A 5-inch racing quadcopter needs this propeller for the two rotors that turn anticlockwise seen from above. At 30,000 rpm it has to lift 13 N, with an advance of about 5 inches a turn, and it should survive brushes with grass and gates. It stands on a flat seat 10 mm across, on a plain 5 mm shaft whose M5 thread begins 5.5 mm above the seat and ends at 15.5 mm. A lock nut 7.2 mm high, with a 10.5 mm flange, clamps it. The motor's bell lies wholly below the seat's plane. Clubs fly it outdoors up to 85 °C, and 4,000 a year go into new craft.

Blades that hit things must bend before they break, so the propeller is moulded in one piece from polycarbonate.

Three blades share the 13 N. Their angle falls from 17 mm radius to the tip; at 45 mm radius it is 24°, an advance of 2π × 45 × tan 24° = 126 mm, or 5 inches. Chord is greatest, 15.2 mm, at 25 mm radius, and the tips sweep back.

Thickness falls from 2.8 mm at 8 mm radius to 0.7 mm at the tip, which still lets the mould fill. The roots flare into the hub, because pull and bending are greatest there; the strength of the root is still to be tested. Both edges keep a land of 0.3 mm where the mould parts.

The hub is 13 mm across, wider than the nut's flange, and 7 mm high, so the nut runs wholly on thread and ends below the shaft's tip. Its bore is 5.05 mm at the seat and opens slightly upwards as draft. The hub's outside narrows by 1° both ways from the parting line: upwards above the blades, and downwards under them, to 12.5 mm at the seat. A single slope upwards over the whole height would catch the lower half of the mould under the blades, by up to 5 mm × tan 1° = 0.09 mm. Between two blades the parting line drops from one's leading edge to the other's trailing edge, and leaves a ledge less than 0.2 mm deep on the hub.

CAD program (CadQuery, mm):

```python
"""Propeller CCW."""

import math
import cadquery as cq

DRAFT = 1
BLADES, PROP_HUB_D, PROP_HUB_H, PROP_BORE = 3, 13, 7, 5.05
HUB_FOOT_D = 12.5  # at the seat
PARTING_Z, PARTING_RISE = 2.1, [(-11, 0), (6.1, 0), (5, 5.2)]  # on the hub the mould parts at the trailing edges' height, and rises (y, z) inside each blade to its leading edge
BLADE = [(3, 10, 16, 0, 3.6, 4.4), (5.5, 10.4, 20, 0, 3.7, 3.8), (8, 11.3, 26, 0, 3.9, 2.8), (12, 13.2, 29, -0.1, 4.2, 2.2), (17, 15, 31, -0.2, 4.3, 1.9),
         (25, 15.2, 30, -0.6, 4.4, 1.65), (35, 13.3, 27, -1.2, 4.5, 1.4), (45, 10.7, 24, -1.8, 4.6, 1.15), (54, 7.7, 21, -2.5, 4.6, 1), (60, 5, 19, -3.3, 4.6, 0.9),
         (63.3, 2.6, 18, -4, 4.6, 0.7)]  # radius, chord, pitch angle, sweep, height, thickness; the first rows flare into the hub
AEROFOIL = [(-0.5, 0), (-0.38, 0.5), (-0.18, 0.88), (0.15, 1), (0.36, 0.88), (0.46, 0.55), (0.5, 0)]  # place along the chord, share of the thickness
BLADE_EDGE, CAMBER = 0.3, 0.035


def polar(r, degrees, across=0):
    """The point r out along a heading, and across to its left."""
    c, s = math.cos(math.radians(degrees)), math.sin(math.radians(degrees))
    return r * c - across * s, r * s + across * c


def blade_points(row):
    """(y, z) along the camber line from trailing to leading edge, each with the blade's half height there."""
    _, chord, angle, sweep, height, thick = row
    points = []
    for along, full in AEROFOIL:
        y, z = polar(along * chord, angle, CAMBER * chord * (1 - 4 * along ** 2))
        points.append((sweep + y, height + z, (BLADE_EDGE + full * (thick / math.cos(math.radians(angle)) - BLADE_EDGE)) / 2))
    return points


sections = []
for row in BLADE:
    back = [(y, z + h) for y, z, h in blade_points(row)]
    face = [(y, z - h) for y, z, h in blade_points(row)]
    section = (
        cq.Workplane("YZ", origin=(row[0], 0, 0))
        .spline(back)
        .lineTo(*face[-1])
        .spline(face[::-1])
        .close()
    )
    sections.append(section.val())
blade = cq.Workplane(obj=cq.Solid.makeLoft(sections))

rise = cq.Workplane("YZ", origin=(2, 0, 0)).polyline(PARTING_RISE).close().extrude(PROP_HUB_D)

# comes off the hub below the parting line, so that the wall there narrows down to the seat
relief = cq.Workplane("XY").circle(2 * PROP_HUB_D).extrude(PARTING_Z)
for i in range(BLADES):
    relief = relief.union(rise.rotate((0, 0, 0), (0, 0, 1), i * 360 / BLADES))
relief = relief.cut(cq.Workplane("XY").circle(HUB_FOOT_D / 2).extrude(PROP_HUB_H, taper=-DRAFT))

propeller = cq.Workplane("XY").circle(PROP_HUB_D / 2).extrude(PROP_HUB_H, taper=DRAFT).cut(relief)
for i in range(BLADES):
    propeller = propeller.union(blade.rotate((0, 0, 0), (0, 0, 1), i * 360 / BLADES))
propeller = propeller.cut(cq.Workplane("XY").circle(PROP_BORE / 2).extrude(PROP_HUB_H, taper=-0.8 * DRAFT))

result = propeller
```
